We need a cross frame that ties together the two long ribs in a survey drone's pod and carries a 35 g satellite receiver on its rear face and a 22 g range finder on its front face, through 3 g gusts and damp air, 100 a year. With Y from the centreline and Z from the aircraft's base line, the ribs' inner faces are at Y ±90.5; each rib is 3 mm thick and has a slot 24.2 mm high and 3.2 mm wide centred at Z 205, while the skins' inner faces lie at about Z 120 and 280 on the centreline and Z 136 and 266 beside the ribs. Both units have M3 holes at Y ±22, the receiver's at Z 228 and the range finder's at Z 154; a deck butts on its front at Z 162 to 165; leads pass at Y ±40 to 76, Z 155 to 252, and near the centre at Z 190 to 200.

The units weigh next to nothing, so the frame's real work is to hold the ribs square and at their spacing. A flat plate does that, and 3 mm plywood, laser-cut and sealed against damp, fits the 3.2 mm slots.

A 24 mm high tab on each side passes right through its rib and ends flush with the outer face, which locates the frame before it is bonded. The curved edge stays 1.2 mm inside the skins, so a skin can close over the frame without riding on it.

Two side windows, 42 x 102 mm with 10 mm corners, take the outer leads. A central one of 48 x 40 mm takes those near the centre. Together they also remove over a third of the plate's mass. What remains is a ring with two 12 mm posts beside the central window, and solid areas at Z 228 and Z 154 for the four 3.4 mm screw holes.

CAD program (FreeCAD, mm):

```python
"""Front frame."""

import FreeCAD as App
import Part
from FreeCAD import Vector

HANDS = (-1, 1)
WING_FOIL = (0.15, 0.02)            # thickness and camber
EDGE = 0.6                          # half of a trailing edge
POD_SKIN = 1.4
PLY = 3
POD_ROWS = [
    (0, 127, 856, 172, 118, 282, 1),
    (18, 129, 849, 172, 119, 281, 1),
    (34, 133, 828, 173, 120, 280, 1),
    (48, 138, 803, 174, 122, 278, 1),
    (62, 144, 781, 176, 125, 275, 1),
    (84, 160, 759, 181, 131, 270, 1),
    (110, 185, 740, 189, 141, 264, 0.9),
    (140, 219, 722, 198, 156, 257, 0.65),
    (168, 254, 708, 204, 171, 251, 0.35),
    (196, 281, 695, 208, 182, 247, 0.12),
    (226, 298, 684, 210, 187, 245, 0),
    (260, 307, 678, 210, 189, 244.5, 0),
    (312, 313, 676, 210, 189.5, 244, 0),
    (330, 315, 676, 210, 189.6, 243.8, 0)]
BLEND_Y = 312
ROOT_ROW = (644, 352, 675, 210, 192, 240, 0)
POD_CREST = {1: (410, 2.1, 2.0, 0.75), -1: (470, 2.6, 3.0, 0.55)}      # x; fullness ahead and behind; run-out
POD_RIB_Y = 92
BAY_HALF = POD_RIB_Y - PLY / 2
FRONT_FRAME_X = 378
TAB = 30
FRONT_TAB_Z = 205
RECEIVER_Z = 228
UNIT_PITCH = 44
FINDER_Z = 122


def faired(rows, at):
    """The row at any station, on curves that pass through the given rows and never overshoot them."""
    def rate(i, j):
        i = min(max(i, 0), len(rows) - 2)
        return (rows[i + 1][j] - rows[i][j]) / (rows[i + 1][0] - rows[i][0])

    def slope(i, j):
        p, q = rate(i - 1, j), rate(i, j)
        return 2 * p * q / (p + q) if p * q > 0 and i else 0

    k = min(max(sum(r[0] <= at for r in rows) - 1, 0), len(rows) - 2)
    h = rows[k + 1][0] - rows[k][0]
    t = (at - rows[k][0]) / h
    return [(1 + 2 * t) * (1 - t) ** 2 * rows[k][j] + t * (1 - t) ** 2 * h * slope(k, j)
            + t * t * (3 - 2 * t) * rows[k + 1][j] + t * t * (t - 1) * h * slope(k + 1, j) for j in range(1, len(rows[0]))]


def between(a, b, at):
    """The row at any station on the straight line through two rows."""
    return [u + (v - u) * (at - a[0]) / (b[0] - a[0]) for u, v in zip(a[1:], b[1:])]


def foil(s, face, thickness, camber):
    """Height of a four-digit aerofoil off its chord, at the share s of it."""
    half = 5 * thickness * (0.2969 * s ** 0.5 - 0.126 * s - 0.3516 * s ** 2 + 0.2843 * s ** 3 - 0.1036 * s ** 4)
    return half + face * camber * 5.5 * s * (1 - s) * (1 - 0.6 * s)


def centre(s, y, face):
    """Surface of the pod, which flows into the centre wing."""
    row = faired(POD_ROWS, min(abs(y), BLEND_Y))
    nose, end, seam, belly, back, pod = row if abs(y) <= BLEND_Y else between((BLEND_Y, *row), ROOT_ROW, abs(y))
    crest, ahead, behind, run_out = POD_CREST[face]
    x = nose + s * (end - nose)
    if x < crest:
        full = abs(1 - ((crest - x) / (crest - nose)) ** ahead) ** 0.55
    else:
        full = abs(1 - ((x - crest) / (end - crest)) ** behind) ** run_out
    shape = pod * full + (1 - pod) * foil(s, face, *WING_FOIL) / foil(0.3, face, *WING_FOIL)
    return Vector(x, y, seam + ((back if face > 0 else belly) - seam) * shape + face * EDGE * s * s)


def spot(form, x, y, face):
    """The point of a surface over (x, y)."""
    nose, end = form(0, y, face).x, form(1, y, face).x
    return form((x - nose) / (end - nose), y, face)


def spline(points):
    """A smooth edge through the points."""
    curve = Part.BSplineCurve()
    curve.interpolate(points)
    return curve.toShape()


def patch(ys, zs, radius):
    """A cutter through the frame between two y and two z, with round corners."""
    box = Part.makeBox(2 * PLY, abs(ys[1] - ys[0]), abs(zs[1] - zs[0]),
                       Vector(FRONT_FRAME_X - PLY, min(ys), min(zs)))
    return box.makeFillet(radius, [e for e in box.Edges if e.BoundBox.XLength > PLY])


def frame_outline(x):
    """The pod's section between the long ribs."""
    stations = [BAY_HALF * k / 4 for k in range(-4, 5)]
    top, bottom = ([Vector(FRONT_FRAME_X, y, spot(centre, x, y, face).z - face * (POD_SKIN + 1.2)) for y in stations]
                   for face in (1, -1))
    return Part.Face(Part.Wire([
        spline(bottom),
        Part.LineSegment(bottom[-1], top[-1]).toShape(),
        spline(top[::-1]),
        Part.LineSegment(top[0], bottom[0]).toShape()]))


outline = frame_outline(FRONT_FRAME_X - PLY / 2)
front, rear = [outline.extrude(Vector(hand * PLY / 2, 0, 0)) for hand in HANDS]

# a tab into each long rib
tabs = Part.makeBox(PLY, 2 * POD_RIB_Y + PLY, TAB - 6,
                    Vector(FRONT_FRAME_X - PLY / 2, -POD_RIB_Y - PLY / 2, FRONT_TAB_Z - (TAB - 6) / 2))
frame = front.multiFuse([rear, tabs]).removeSplitter()

cutters = [patch((hand * 36, hand * 78), (152, 254), 10) for hand in HANDS]
cutters.append(patch((-24, 24), (172, 212), 8))
for z in (RECEIVER_Z, FINDER_Z + 32):
    for hand in HANDS:
        cutters.append(Part.makeCylinder(1.7, 2 * PLY, Vector(FRONT_FRAME_X - PLY, hand * UNIT_PITCH / 2, z),
                                         Vector(1, 0, 0)))

result = frame.cut(cutters)
Part.show(result)
```
